This base carries a robotic mower's camera head and leads 11 W from its computer and cameras to outside air at up to 45 °C, through hosing; 20,000 a year. From the rear wheel axis (x), centre line (y) and lawn (z), it stands at z 238.5 in the bonnet's tray, whose 2.5 mm floor lies on the lid's roof and is open from x −16 to 264, y ±24 at the rear and ±34 in front, screwed down at (239, ±50), (92, ±52) and (−14, ±33), each screw through an O-ring 4 × 3 between base and roof, lets a 27 mm cable neck through at x 75 and two 6.4 mm bosses at x 17 and 36, carries the camera frame at (120, ±38) and (220, ±38), z 252, and seals to the head's top at z 273, screwed at (205, ±58) and (68, ±51), whose sealed part spans x 48 to 265, y ±73, and which runs back over the tail to x −27, y ±46. Behind, at x −2, a stop button's 15 mm stem slides 5 mm on a 20 mm spring seated at z 250, and lands at z 237.7 with 200 N, its 12 mm magnet passing on.

Heat decides the material: the base is die-cast in A380, 2.5 mm thick at the floor. Two rails, 3 mm wide and 100 long, meet the camera frame at z 252. Across their 11 mm of height, 11 W cost about 2 K (11 × 0.011 / (96 × 0.0006)). The step from casting to air costs far more: from the whole outside, some 0.05 m², at 10 W/m²K, 11 W would take about 22 K (11 / (10 × 0.05)), and the bonnet's tray hides most of that surface. How hot the computer runs in air at 45 °C is still open; measure it at full load before the die is cut.

The tray's rim steps up into a lip at z 273 to 278, which holds a 2 mm sealing cord in place outside it. The cable neck gets a recess for an O-ring, since the sealed part must stay dry round it.

The tail plate lies outside the seal, so rain round the stop button does no harm. A guide 22 mm across takes the stem and seats the spring on its end. At its foot a ledge with a 12.8 mm hole stops the stem and lets the magnet through; 200 N on that ring is about 4 MPa.

The casting is powder-coated except on rails, screw pilots and seats, where paint would hold back heat or spoil the fit.

The part in build123d (millimetres):

```python
"""Head base. A die-cast tray that gives the computer's heat to the open air. Its lip carries the head's seal, and its tail plate guides the stop cap"""

import math
from build123d import *

DRAFT, CAST_DRAFT, SHUT_OFF = 1.0, 1.6, 3.5  # the last where a mould's halves shut on each other
SMALL, LARGE, HEAVY = 2.9, 3.9, 4.8
CLEAR = {SMALL: 3.4, LARGE: 4.5, HEAVY: 5.5}
BOSS = {SMALL: 6.4, LARGE: 8.4, HEAVY: 10.4}
CAST_PILOT = {SMALL: 2.6, LARGE: 3.5}
WELL_WALL = 2.5
HEAD_FRONT = 265
HEAD_BACK = 48
HEAD_WALL = 2.5
HEAD_PLAN = [(HEAD_FRONT, 0, 0), (HEAD_FRONT, 72, 9), (190, 73, 400), (HEAD_BACK, 66, 17), (HEAD_BACK, 0, 0)]
PLINTH_BACK = -27
PLINTH_HALF = 46
PLINTH_PLAN = [(70, 0, 0), (70, PLINTH_HALF, 4), (PLINTH_BACK, PLINTH_HALF, 12), (PLINTH_BACK, 0, 0)]
STOP_X = -2
LID_TOP = 236
HEAD_SCREWS = [(239, 50), (92, 52), (-14, 33)]
NECK_X, NECK_D = 75, 27
HALL_HOLES = (-19, -38)
HEAD_FLOOR = LID_TOP + WELL_WALL
BASE_TOP = HEAD_FLOOR + HEAD_WALL
HEAD_STEP = 273
HEAD_LIP = 278
HEAD_JOIN = [(205, 58), (68, 51)]
CARRIER_Z = 252
CARRIER_SCREWS = [(120, 38), (220, 38)]
CARRIER_RAIL = 41
STOP_STEM, STOP_GUIDE, STOP_SEAT, STOP_MAGNET = 15, 22, 250, (12, 5)
STOP_LIP = LID_TOP + 1.7  # where the stem lands


def slope(depth, draft=DRAFT):
    return abs(depth) * math.tan(math.radians(draft))


def pairs(places):
    """Each place and its twin on the right side."""
    return [(x, side * y, *rest) for x, y, *rest in places for side in ((1, -1) if y else (1,))]


def whole(half):
    """A closed plan from its left half; points on the centre line drop out."""
    left = [c for c in half if c[1]]
    return left + [(x, -y, r) for x, y, r in reversed(left)]


def outline(corners, grow=0.0, z=0.0):
    """The wire round corners (x, y, radius), moved outward by grow."""
    spots = [Vector(x, y, z) for x, y, _ in corners]
    sense = math.copysign(1, sum(a.cross(b).Z for a, b in zip(spots, spots[1:] + spots[:1])))
    bends = []
    for k, spot in enumerate(spots):
        come, go = (spot - spots[k - 1]).normalized(), (spots[(k + 1) % len(spots)] - spot).normalized()
        turn = math.atan2(come.cross(go).Z, come.dot(go))
        right = Vector((come + go).Y, -(come + go).X).normalized()
        spot += right * (sense * grow / math.cos(turn / 2))
        if corners[k][2]:
            radius = max(corners[k][2] + grow * sense * math.copysign(1, turn), 0.4)
            leg = radius * math.tan(abs(turn) / 2)
            bends.append((spot - come * leg, spot - right * math.copysign(radius / math.cos(turn / 2) - radius, turn), spot + go * leg))
        else:
            bends.append((spot,))
    edges = []
    for bend, following in zip(bends, bends[1:] + bends[:1]):
        edges += [Edge.make_three_point_arc(*bend)] if len(bend) == 3 else []
        edges.append(Edge.make_line(bend[-1], following[0]))
    return Wire(edges)


def tiers(corners, *levels, on=Plane.XY):
    """A solid through one outline at several levels (height, grow)."""
    return Solid.make_loft([on * outline(corners, grow, z) for z, grow in levels], ruled=True)


def drafted(corners, start, end, grow=0.0, draft=DRAFT, on=Plane.XY):
    """A prism that narrows from start to end by the draft; a negative draft widens it."""
    return tiers(corners, (start, grow), (end, grow - slope(end - start, draft)), on=on)


def prism(corners, start, end, grow=0.0, on=Plane.XY):
    return Solid.extrude(on * Face(outline(corners, grow, start)), on.z_dir * (end - start))


def across(corners, y0=-250, y1=250, grow=0.0):
    """A side profile (x, z, radius) drawn out along y."""
    return prism(corners, -y1, -y0, grow, Plane.XZ)


def peg(x, y, start, end, d, draft=0.0, on=Plane.XY):
    """A round of diameter d at start, which narrows toward end by the draft; a negative draft widens it."""
    base = Plane(on.from_local_coords((x, y, start)), x_dir=on.x_dir, z_dir=on.z_dir * math.copysign(1, end - start))
    if not draft:
        return Solid.make_cylinder(d / 2, abs(end - start), base)
    return Solid.make_cone(d / 2, d / 2 - slope(end - start, draft), abs(end - start), base)


def rib(a, b, root, tip, thick=1.8, draft=0.6):
    """A drafted rib from a to b in plan, thick at its tip."""
    a, b = Vector(a), Vector(b)
    side = (b - a).normalized().rotate(Axis.Z, 90) * (thick / 2)
    return drafted([(p.X, p.Y, 0) for p in (a - side, b - side, b + side, a + side)], tip, root, draft=-draft)


def head_base_room(by=0.0):
    return drafted(whole(HEAD_PLAN), HEAD_LIP + 1, BASE_TOP - by, by - 6, CAST_DRAFT)


def tail_column():
    """The tail plate's outline, drafted up to the parting."""
    return drafted(whole(PLINTH_PLAN), HEAD_FLOOR, HEAD_STEP, -2.7, -SHUT_OFF)


root, rear, front = BASE_TOP - 1, CARRIER_SCREWS[0][0], CARRIER_SCREWS[-1][0]
with BuildPart() as base:
    add(drafted(whole(HEAD_PLAN), HEAD_STEP, HEAD_FLOOR, -2.3, 1.4))
    add(drafted(whole(HEAD_PLAN), HEAD_STEP, HEAD_LIP, -4.5, 2.2))
    add(tail_column() - across([(-50, BASE_TOP, 0), (HEAD_BACK + 1.8, BASE_TOP, 0), (HEAD_BACK + 2.3, HEAD_STEP, 0), (HEAD_BACK + 2.3, HEAD_STEP + 1, 0), (-50, HEAD_STEP + 1, 0)]))
    posts = [peg(x, y, HEAD_STEP, root, 11, -CAST_DRAFT) + rib((x, y), (x, y + math.copysign(20, y)), root, HEAD_STEP - 2, 2.4, CAST_DRAFT) for x, y in pairs(HEAD_JOIN)]
    add(head_base_room() - posts, mode=Mode.SUBTRACT)
    for side in (1, -1):
        add(rib((PLINTH_BACK + 9, side * (PLINTH_HALF - 6)), (HEAD_BACK + 3, side * (PLINTH_HALF - 6)), root, BASE_TOP + 14, draft=2.5))
        add(rib((rear, side * CARRIER_RAIL), (front, side * CARRIER_RAIL), root, CARRIER_Z, 3, 3))
    add([peg(x, y, CARRIER_Z, root, 7, -3) for x, y in pairs(CARRIER_SCREWS)])
    add([peg(NECK_X, 0, end, root, NECK_D + 9.6, -4) for end in (LID_TOP + 0.2, BASE_TOP + 2)])
    add([peg(STOP_X, 0, end, root, STOP_GUIDE, -3) for end in (LID_TOP + 0.2, STOP_SEAT)])
    add([peg(x, y, HEAD_STEP - 1.15, HEAD_STEP, 8.2) for x, y in pairs(HEAD_JOIN)], mode=Mode.SUBTRACT)  # for O-rings 5 x 1.5
    add(peg(NECK_X, 0, LID_TOP + 4.2, LID_TOP, NECK_D + 4.4, -4), mode=Mode.SUBTRACT)  # for an O-ring 26 x 3
    add([peg(STOP_X, 0, STOP_LIP, STOP_SEAT, STOP_STEM + 0.6, -3), peg(STOP_X, 0, LID_TOP, STOP_LIP, STOP_MAGNET[0] + 0.8)], mode=Mode.SUBTRACT)
    for x, y in pairs(HEAD_JOIN):
        add([peg(x, y, HEAD_STEP - 1, HEAD_STEP - 11.5, CAST_PILOT[LARGE], 1.5), peg(x, y, HEAD_STEP - 14, HEAD_FLOOR, 5.4, -2.2)], mode=Mode.SUBTRACT)
    add([peg(x, y, CARRIER_Z, CARRIER_Z - 7.5, CAST_PILOT[SMALL], 1.5) for x, y in pairs(CARRIER_SCREWS)], mode=Mode.SUBTRACT)
    with Locations([(x, y, HEAD_FLOOR) for x, y in pairs(HEAD_SCREWS)]):
        Cylinder(CLEAR[LARGE] / 2, 2 * HEAD_WALL + 1, mode=Mode.SUBTRACT)
    add([peg(NECK_X, 0, BASE_TOP + 3, HEAD_FLOOR - 1, NECK_D + 0.5, -2), *(peg(STOP_X - x, 0, BASE_TOP + 1, HEAD_FLOOR - 1, BOSS[SMALL] + 2.5, -2) for x in HALL_HOLES)], mode=Mode.SUBTRACT)

result = base.part
```
